We need the rear bearing carrier of a small servo motor, 10,000 a year. It also holds the resolver and the internal sockets. Datum: its joint with the stator housing, rearward positive; x and y from the shaft, y up.

- Housing: 53 mm bore, M3 threads on a 63 mm circle at 45°, 2.5 mm dowel at (0, 31), 1.5 mm O-ring. The screws pass outside this ring, so each has its own 4 × 1 mm O-ring, sunk in the housing's face.
- Bearing 8 × 22 × 7 from 2 to 9 mm, free to slide, 23 N radial; behind it a 22 × 17.4 mm wave spring, 1.6 mm high at 60 N.
- Resolver: 25 mm pilot from 13 mm, 30 mm collar from 15.5 to 18 mm, turned to trim. Three round clamps, M2.5, on a 37 mm circle from 90°.
- Two snap-in sockets for a 3 mm panel, at radius 19 mm, 45° and 135°; cut-outs 12.2 × 4.8 and 9.2 × 4.8 mm.
- Cover: joint at 18 mm with a 2 mm sponge gasket, squeezed to 1.3 mm, M3 at (±24.2, 14.5) and (±13, −24.2), dowels at (±25, 0).
- Earth lug: M3 at (0, −23.2).

IP65, 100 °C.

Bearing and resolver must share one axis, so one hub carries both. The bell is die-cast in A380, turned on both sides, tapped and powder coated on the outside only: its joints, seats, threads, socket windows and earth boss are masked.

The bearing seat is 22.02 mm, which lets the outer ring slide. It ends at 10.6 mm in a lip with a 17 mm hole, where the spring finds its stop: 2 + 7 + 1.6. Behind the lip lie the resolver's pilot bore and collar seat. A 31.6 mm recess leaves only the three clamp bosses standing round the collar. A step 0.4 mm deep inside 40 mm lets each clamp bridge from its heel to the collar, so the screw always bites.

Round the hub the casting is a box with 2 mm walls and a 2.5 mm web. Only its roof is thicker, 3.3 mm at the web and 7.4 mm at the cover, where the gasket lies. The housing screws go through this web from inside. Within the spigot the front face stays as cast, 0.5 mm proud, which makes the 3 mm panel for the sockets. Their windows are cast in and need no milling.

The model, in CadQuery:

```python
"""Rear bell."""

import math
import cadquery as cq

FRAME = 59.5  # across the bell
HALF = FRAME / 2  # also the height of the axis
STOCK = 0.5  # on cast faces that are machined
DRAFT = 1  # outside
CORE_DRAFT = 2  # inside
CAST_R, ROOT_R = 2, 0.8  # inside corners along the pull, and at the floor of a pocket
LEAD_IN = 0.5
SPIGOT_L = 4.5  # of the rear bell
SPIGOT_WALL = 2.5
SPIGOT_PLAY, SEAT_PLAY = 0.04, 0.02  # on the diameter of a spigot, and of a sliding seat
GLAND_W, GLAND_DEPTH = 2, 1.15  # O-ring groove, 23% squeeze
GLAND_FROM = 1.2  # from the joint face
DOWEL_L = 6
DOWEL_TIGHT, DOWEL_FREE = 2.48, 2.53  # reamed
M3, M3_CLEAR, M3_PITCH = 3, 3.4, 0.5
M25 = 2.5
M25_PITCH = 0.45
DRILL_PAST = 1.5  # beyond a blind thread
DOWEL_DRILL, DOWEL_ROOM = 2.35, 0.6  # a dowel's hole is reamed so far past its end, and drilled as far again
PILOT_STOCK = 0.3
HOUSING_TOP, HOUSING_SIDE = 36.3, 32
TOP_HALF = 25.3  # half the flat top of the rear section
FOOT_CORNER = 4.5  # lower bevels
REAR_REGISTER = 53
REAR_SCREW_CIRCLE = 63
REAR_DOWEL_Y, REAR_DOWEL_IN = 31, 2.5
BELL_L = 18
BELL_TOP, BELL_SIDE = 41.8, 36.8
BELL_WALL, BELL_WEB = 2, 2.5
BELL_ROOM_TOP, BELL_ROOM_R = 34.3, 5
REAR_BEARING = (8, 22, 7)  # 608
REAR_BEARING_IN = 2  # behind the bell's joint face
WAVE_HIGH = 1.6
WAVE_LIP_D = 17
REAR_HUB_D, RECESS_D = 31, 31.6  # the recess leaves only the bosses standing round the resolver's collar
WINDOW_CIRCLE, WINDOW_ANGLES, WINDOW_R = 38, (45, 135), 0.5  # the sockets of winding and thermistors snap into these
CLAMP_CIRCLE, CLAMP_ANGLE, CLAMP_BOSS_D, CLAMP_TAP = 37, 90, 6.5, 6
CLAMP_STEP_D, CLAMP_STEP = 40, 0.4  # each clamp bridges this step from its heel to the collar, so that its screw always bites
EARTH_AT = (0, -23.2)
EARTH_TAP = 6
BOSS_D, SMALL_BOSS_D, ROOM_FOOT_R = 7.5, 6, 6.5
GASKET_SQUEEZED = 1.3
COVER_SCREW_OUT, COVER_SCREW_Y, COVER_SCREW_X, COVER_TAP = 24.2, 14.5, 13, 7.5
COVER_DOWELS, COVER_DOWEL_IN = [(25, 0), (-25, 0)], 2.2
RESOLVER_PILOT = 25
RESOLVER_STEP = 2.5  # length of the pilot, and of the collar
WINDING_POLES = (3, 1, 3)
SENSOR_POLES = (2, 1, 3)
SOCKET_WALL = 0.8
SOCKET_PLAY = 0.1
LATCH_T = 0.6
COLLAR_SEAT = BELL_L - RESOLVER_STEP  # in the rear bell


def tan(degrees):
    return math.tan(math.radians(degrees))


def polar(radius, degrees):
    return radius * math.cos(math.radians(degrees)), radius * math.sin(math.radians(degrees))


def spun(x, y, degrees):
    """A point turned about the axis."""
    c, s = polar(1, degrees)
    return x * c - y * s, x * s + y * c


def circle_of(diameter, count, first=0):
    return [polar(diameter / 2, first + 360 * k / count) for k in range(count)]


REAR_SCREWS = circle_of(REAR_SCREW_CIRCLE, 4, 45)
REAR_DOWEL = (0, REAR_DOWEL_Y)
CLAMP_SCREWS = circle_of(CLAMP_CIRCLE, 3, CLAMP_ANGLE)
COVER_SCREWS = [(side * x, y) for x, y in ((COVER_SCREW_OUT, COVER_SCREW_Y), (COVER_SCREW_X, -COVER_SCREW_OUT)) for side in (1, -1)]


def turned(points):
    """Revolves an outline of (radius, z) about Z."""
    return cq.Workplane("XZ").polyline(points).close().revolve(360, (0, 0, 0), (0, 1, 0))


def blind_holes(body, plane, places, d, depth, drill=None, past=DRILL_PAST):
    """Holes into the plane's face. A tapped one is drawn at its major diameter, with the tap drill's hole beyond."""
    body = body.cut(cq.Workplane(plane).pushPoints(places).circle(d / 2).extrude(-depth))
    if drill:
        body = body.cut(cq.Workplane(plane).pushPoints(places).circle(drill / 2).extrude(-depth - past))
    return body


def dowel_holes(body, plane, places, d, dowel_in):
    body = blind_holes(body, plane, places, d, dowel_in + DOWEL_ROOM)
    return blind_holes(body, plane, places, DOWEL_DRILL, dowel_in + 2 * DOWEL_ROOM)


def front_face(z):
    """A face that looks forward; its x and y are given by behind()."""
    return cq.Plane(origin=(0, 0, z), xDir=(1, 0, 0), normal=(0, 0, -1))


def behind(places):
    return [(x, -y) for x, y in places]


def rear_outline(top, side, inset=0.0):
    """The rear section's outline: a square with a raised top and four bevels."""
    half, foot = HALF - inset, HALF - FOOT_CORNER - inset / 2
    right = [(foot, -half), (half, -foot), (half, side), (TOP_HALF - inset / 2, top)]
    return right + [(-x, y) for x, y in reversed(right)]


def spigot_outline(register, face, way, long=SPIGOT_L):
    """Radius and z along a bell's spigot, from its joint face to its end."""
    r, floor = (register - SPIGOT_PLAY) / 2, register / 2 - GLAND_DEPTH
    steps = [(r, 0), (r, GLAND_FROM), (floor, GLAND_FROM), (floor, GLAND_FROM + GLAND_W), (r, GLAND_FROM + GLAND_W), (r, long - LEAD_IN), (r - LEAD_IN, long)]
    return [(radius, face + way * z) for radius, z in steps]


def cored(section, mouth, floor, angle):
    """A drafted solid between a section at a pocket's mouth and the same section at its floor."""
    inset = abs(floor - mouth) * tan(angle)
    return cq.Workplane(obj=cq.Solid.makeLoft([section(floor, inset), section(mouth, 0)], True))


def room_section(z, inset):
    """The room inside the rear bell, less the bosses on its walls."""
    half = HALF - BELL_WALL
    right, left, low_right, low_left = [(place, BOSS_D) for place in COVER_SCREWS]
    right_dowel, left_dowel, rear_dowel, earth = [(place, SMALL_BOSS_D) for place in (*COVER_DOWELS, REAR_DOWEL, EARTH_AT)]
    walls = [  # heading, distance from the axis, distance of the next wall, corner between them, bosses
        (0, half, half, ROOM_FOOT_R, [low_left, earth, low_right]),
        (90, half, BELL_ROOM_TOP, BELL_ROOM_R, [right_dowel, right]),
        (180, BELL_ROOM_TOP, half, BELL_ROOM_R, [rear_dowel]),
        (270, half, half, ROOM_FOOT_R, [left, left_dowel]),
    ]
    room = cq.Workplane("XY", origin=(0, 0, z)).moveTo(ROOM_FOOT_R - half, inset - half)
    for heading, wall, following, corner_r, bosses in walls:
        low = inset - wall
        for (x, y), d in bosses:
            along, up = spun(x, y, -heading)
            r, cast_r = d / 2 + inset, CAST_R - inset
            room = (
                room.lineTo(*spun(along - r - cast_r, low, heading))
                .tangentArcPoint(spun(along - r, low + cast_r, heading), relative=False)
                .lineTo(*spun(along - r, up, heading))
                .tangentArcPoint(spun(along + r, up, heading), relative=False)
                .lineTo(*spun(along + r, low + cast_r, heading))
                .tangentArcPoint(spun(along + r + cast_r, low, heading), relative=False)
            )
        room = room.lineTo(*spun(following - corner_r, low, heading)).tangentArcPoint(
            spun(following - inset, corner_r - wall, heading), relative=False
        )
    return room.close().val()


def hub_section(z, inset):
    """The hub, which carries the bosses of three clamps."""
    hub_r, boss_r, cast_r = REAR_HUB_D / 2 + inset, CLAMP_BOSS_D / 2 + inset, CAST_R - inset
    out, side = CLAMP_CIRCLE / 2, boss_r + cast_r
    root = math.sqrt((hub_r + cast_r) ** 2 - side**2)  # the centre of a corner's rounding is at (root, side)
    on_hub = hub_r / (hub_r + cast_r)
    hub = cq.Workplane("XY", origin=(0, 0, z)).moveTo(*spun(root, -boss_r, CLAMP_ANGLE))
    for k in range(3):
        a = CLAMP_ANGLE + 120 * k
        hub = (
            hub.lineTo(*spun(out, -boss_r, a))
            .tangentArcPoint(spun(out, boss_r, a), relative=False)
            .lineTo(*spun(root, boss_r, a))
            .tangentArcPoint(spun(root * on_hub, side * on_hub, a), relative=False)
            .tangentArcPoint(spun(root * on_hub, -side * on_hub, a + 120), relative=False)
            .tangentArcPoint(spun(root, -boss_r, a + 120), relative=False)
        )
    return hub.close().val()


def socket_size(poles):
    """Along and across a socket's body."""
    along, across, pitch = poles
    return along * pitch + 2 * SOCKET_WALL, across * pitch + 2 * SOCKET_WALL


def window_section(poles, grown=0.0):
    """The panel cut-out of a socket, with room for its two ears."""
    long, wide = socket_size(poles)
    return (
        cq.Sketch()
        .rect(long + 2 * (LATCH_T + 2 * SOCKET_PLAY + grown), wide + 2 * (SOCKET_PLAY + grown))
        .vertices()
        .fillet(WINDOW_R + grown)
    )


WAVE_SEAT = REAR_BEARING_IN + REAR_BEARING[2] + WAVE_HIGH
PILOT_FLOOR = COLLAR_SEAT - RESOLVER_STEP - 0.5


def rear_bell_casting():
    end, core = BELL_L + STOCK, tan(CORE_DRAFT)
    bell = (
        cq.Workplane("XY", origin=(0, 0, -STOCK))
        .polyline(rear_outline(HOUSING_TOP - 0.2, HOUSING_SIDE - 0.2, end * tan(DRAFT)))
        .close()
        .workplane(offset=end + STOCK)
        .polyline(rear_outline(BELL_TOP, BELL_SIDE))
        .close()
        .loft(ruled=True)
    )
    # round the hub, which carries the bosses of three clamps
    pocket = cored(room_section, end, BELL_WEB, CORE_DRAFT).cut(cored(hub_section, end, BELL_WEB, CORE_DRAFT))
    bell = bell.cut(pocket.faces("<Z").edges().fillet(ROOT_R))

    outer, inner, lean = REAR_REGISTER / 2 + PILOT_STOCK, REAR_REGISTER / 2 - SPIGOT_WALL, SPIGOT_L * 2 * core
    bell = bell.union(turned([(inner - lean, -STOCK), (outer + lean, -STOCK), (outer, -SPIGOT_L - STOCK), (inner, -SPIGOT_L - STOCK)]))
    bell = bell.edges("%CIRCLE").filter(lambda e: abs(e.radius() - (inner - lean)) < 1e-4).fillet(ROOT_R)

    deep = STOCK + BELL_WEB + ROOT_R
    for angle, poles in zip(WINDOW_ANGLES, (WINDING_POLES, SENSOR_POLES)):
        x, y = polar(WINDOW_CIRCLE / 2, angle)
        window = (
            cq.Workplane("XY")
            .transformed(offset=(x, y, -STOCK), rotate=(0, 0, angle - 90))
            .placeSketch(window_section(poles), window_section(poles, deep * core).moved(cq.Location(cq.Vector(0, 0, deep))))
            .loft()
        )
        bell = bell.cut(window)
    return bell


SLIDING_SEAT_R, RESOLVER_SEAT_R = (REAR_BEARING[1] + SEAT_PLAY) / 2, (RESOLVER_PILOT + SEAT_PLAY) / 2  # H7
REAR_BELL_SEAT = [(SLIDING_SEAT_R + LEAD_IN, -STOCK), (SLIDING_SEAT_R, 0), (SLIDING_SEAT_R, WAVE_SEAT), (WAVE_LIP_D / 2, WAVE_SEAT)]
REAR_BELL_RECESS = [(CLAMP_STEP_D / 2, BELL_L), (CLAMP_STEP_D / 2, BELL_L - CLAMP_STEP), (RECESS_D / 2, BELL_L - CLAMP_STEP), (RECESS_D / 2, COLLAR_SEAT),
                    (RESOLVER_SEAT_R + 0.3, COLLAR_SEAT), (RESOLVER_SEAT_R, COLLAR_SEAT - 0.3), (RESOLVER_SEAT_R, PILOT_FLOOR), (WAVE_LIP_D / 2, PILOT_FLOOR)]

spigot_bore = REAR_REGISTER / 2 - SPIGOT_WALL - 0.3
bell = rear_bell_casting()
bell = bell.cut(turned([(FRAME, 0), *spigot_outline(REAR_REGISTER, 0, -1), (spigot_bore, -SPIGOT_L), (spigot_bore, -FRAME), (FRAME, -FRAME)]))
bell = bell.cut(turned([(0, -STOCK), *REAR_BELL_SEAT, *reversed(REAR_BELL_RECESS), (FRAME, BELL_L), (FRAME, FRAME), (0, FRAME)]))
web = cq.Plane(origin=(0, 0, BELL_WEB))
rear = cq.Plane(origin=(0, 0, BELL_L))
bell = blind_holes(bell, web, REAR_SCREWS, M3_CLEAR, BELL_WEB)
bell = dowel_holes(bell, front_face(0), behind([REAR_DOWEL]), DOWEL_FREE, REAR_DOWEL_IN)
bell = blind_holes(bell, rear, COVER_SCREWS, M3, COVER_TAP, M3 - M3_PITCH)
bell = blind_holes(bell, rear, [EARTH_AT], M3, EARTH_TAP, M3 - M3_PITCH)
bell = blind_holes(bell, rear, CLAMP_SCREWS, M25, CLAMP_TAP, M25 - M25_PITCH)
bell = dowel_holes(bell, rear, COVER_DOWELS, DOWEL_TIGHT, DOWEL_L - GASKET_SQUEEZED - COVER_DOWEL_IN)

result = bell
```
